- Keeps a fingertip off the live end of a 230 V charging pin, and leads the pin into the cable connector's socket.
- Datum: the pin's front shoulder, z forward. The silver-plated brass pin is 6 mm across up to z 0. In front stand a neck of 2.2 mm to z 1 and a head of 3.2 mm to z 2.
- The pin stands in the middle of a bore about 14.5 mm wide whose mouth is at z 7. Nothing may come nearer to the mouth than z 4.
- The connector's socket is made for a 6 mm pin and slides over the part: no step outward at z 0.
- Pull of up to 30 N; 10,000 matings; -30 to +50 °C outdoors, with the pin up to 100 °C.
- Needed: 40,000 a year.

A cap pushed on would have to stretch over the 3.2 mm head and could come off the same way. I mould it in place over the finished pin, in PA6 V0, with the mould halves closing on the shank. The plastic fills the neck behind the head. A 30 N pull bears there on a ring of 4.2 mm², about 7 MPa.

The outside continues the 6 mm shank flush. The tip is 3 mm long, which puts 1 mm of plastic in front of the head and stays 4 mm behind the bore's mouth. A 12 mm test finger cannot pass the pin in a 14.5 mm bore, so it stops against the tip, short of the metal.

The front half narrows to 3.5 mm, to find the socket. The wall is 1.4 mm beside the head and about 0.75 mm at its thinnest, between the head's front corner and the cone.

The part in build123d (millimetres):

```python
"""Pin tip."""

from collections import namedtuple
from math import radians, tan
from build123d import *

PLAY = 0.1
Contact = namedtuple("Contact", "d length collar ring barrel cup pin mouth finger_l fingers coil", defaults=[0] * 5)
Coil = namedtuple("Coil", "wire turns free_bore")  # wound smaller than its groove: each finger presses with 6 N, and 4 N on a pin worn by 0.1
LARGE_RING = (11, 1.5)
MEDIUM_RING = (6, 1.5)
RING_STRETCH = 0.1
GLAND_W = 2
POWER_PIN = Contact(6, 24.5, 8.2, MEDIUM_RING, 5.6, 3.6)
POWER_SOCKET = Contact(11, 24.5, 13.2, LARGE_RING, 5.6, 3.6, 9, 9.6, 20, 6, Coil(0.5, 4, 9.5))
COLLAR_L = 6
BARREL_L = 10
CUP_DEPTH = 8
CHAMFER = 0.2
BORE_PLAY, LAND, RELIEF, RAMP, LEAD_IN, SLIT, BORE_PAST = 0.05, 3, 0.25, 1, 0.3, 0.5, 1.5  # socket bores
FORK_GAP, FORK_WINDOW = 1.3, 2  # the pin opens each flat jaw by 0.15
COIL_GROOVE_W = 2.8
COIL_LIP = 0.8
TIP_L, TIP_D, TIP_CONE, STEM_D, STEM_HEAD_D, STEM_STEP = 3, 3.5, 1.5, 2.2, 3.2, 1


def turned(profile):
    """A solid of revolution about z, from points (radius, z)."""
    with BuildPart() as part:
        with BuildSketch(Plane.XZ):
            Polygon(*profile, align=None)
        revolve(axis=Axis.Z)
    return part.part


def drill_point(d):
    return d / 2 / tan(radians(70))


def front_profile(c):
    """A contact's outside from the back of its collar to its working end."""
    r, end = c.d / 2, COLLAR_L + c.length
    if c is POWER_PIN:
        nose = [(r, end), (STEM_HEAD_D / 2, end), (STEM_HEAD_D / 2, end + 2 * STEM_STEP)]
    elif c.pin:
        nose = [(r, end - CHAMFER), (r - CHAMFER, end)]
    else:
        nose = [(r, end - r * 0.6), (r * 0.6, end)]
    return [(c.collar / 2, 2 * CHAMFER), (c.collar / 2, COLLAR_L), (r, COLLAR_L), *nose]


def barrel_profile(c):
    """The barrel, and the collar's back with a lead-in for the O-ring."""
    r, collar = c.barrel / 2, c.collar / 2
    return [(r - CHAMFER, -BARREL_L), (r, CHAMFER - BARREL_L), (r, 0), (collar - CHAMFER, 0), (collar, 2 * CHAMFER)]


def groove(root_d, middle, width):
    return turned([(root_d / 2, middle - width / 2), (root_d + 2, middle - width / 2), (root_d + 2, middle + width / 2), (root_d / 2, middle + width / 2)])


def coil_groove(c):
    """Root diameter, middle and width of the groove round a socket's tips."""
    return c.d - c.coil.wire, COLLAR_L + c.length - COIL_LIP - COIL_GROOVE_W / 2, COIL_GROOVE_W


def bore_profile(c):
    """A socket's bore from its mouth. A fork has only the lead-in; the power socket is relieved behind a land."""
    r, end = (c.pin + BORE_PLAY) / 2, COLLAR_L + c.length
    mouth, root, slope = (r + LEAD_IN, end), end - c.finger_l, tan(radians(30))
    if not c.coil:
        return [mouth, (0, end - (r + LEAD_IN) / slope)]
    land, drilled, relief = (r, end - LEAD_IN / slope), r - PLAY, r + RELIEF / 2
    behind = [(r, end - LAND), (relief, end - LAND - RAMP), (relief, root)] if c is POWER_SOCKET else [(r, root - RAMP)]
    return [mouth, land, *behind, (drilled, root - RAMP), (drilled, root - BORE_PAST), (0, root - BORE_PAST - drill_point(2 * drilled))]


def turned_contact(c):
    """A wire barrel, a collar with a seal groove, and a pin or a slit or forked socket."""
    front, cup_floor = front_profile(c)[1:], CUP_DEPTH - BARREL_L
    end = front[-1][1]
    inside = bore_profile(c) if c.pin else [(0, end)]
    with BuildPart() as part:
        add(turned([(0, cup_floor + drill_point(c.cup)), (c.cup / 2, cup_floor), (c.cup / 2, -BARREL_L), *barrel_profile(c), *front, *inside]))
        add(groove(c.ring[0] + RING_STRETCH, COLLAR_L / 2, GLAND_W), mode=Mode.SUBTRACT)
        if c is POWER_PIN:  # the neck that locks the tip
            add(groove(STEM_D, end - 1.5 * STEM_STEP, STEM_STEP), mode=Mode.SUBTRACT)
        if c.coil:
            add(groove(*coil_groove(c)), mode=Mode.SUBTRACT)
            with Locations((0, 0, end)), PolarLocations(0, c.fingers // 2, angular_range=180):
                Box(2 * c.d, SLIT, 2 * c.finger_l, mode=Mode.SUBTRACT)
        elif c.pin:
            with BuildSketch(Plane.YZ):
                with Locations((0, end - (c.finger_l + LAND) / 2)):
                    SlotOverall(c.finger_l - LAND, FORK_WINDOW, rotation=90)
                with Locations((0, end)):
                    Rectangle(FORK_GAP, 2 * LAND + FORK_WINDOW)
            extrude(amount=c.d, both=True, mode=Mode.SUBTRACT)
    return part.part


def make_power_pin():
    return turned_contact(POWER_PIN)


def pin_in_tip():
    return Pos(Z=-COLLAR_L - POWER_PIN.length) * make_power_pin()


with BuildPart() as part:
    add(turned([(0, 0), (POWER_PIN.d / 2, 0), (POWER_PIN.d / 2, TIP_L - TIP_CONE), (TIP_D / 2, TIP_L), (0, TIP_L)]))
    add(pin_in_tip(), mode=Mode.SUBTRACT)

result = part.part
```
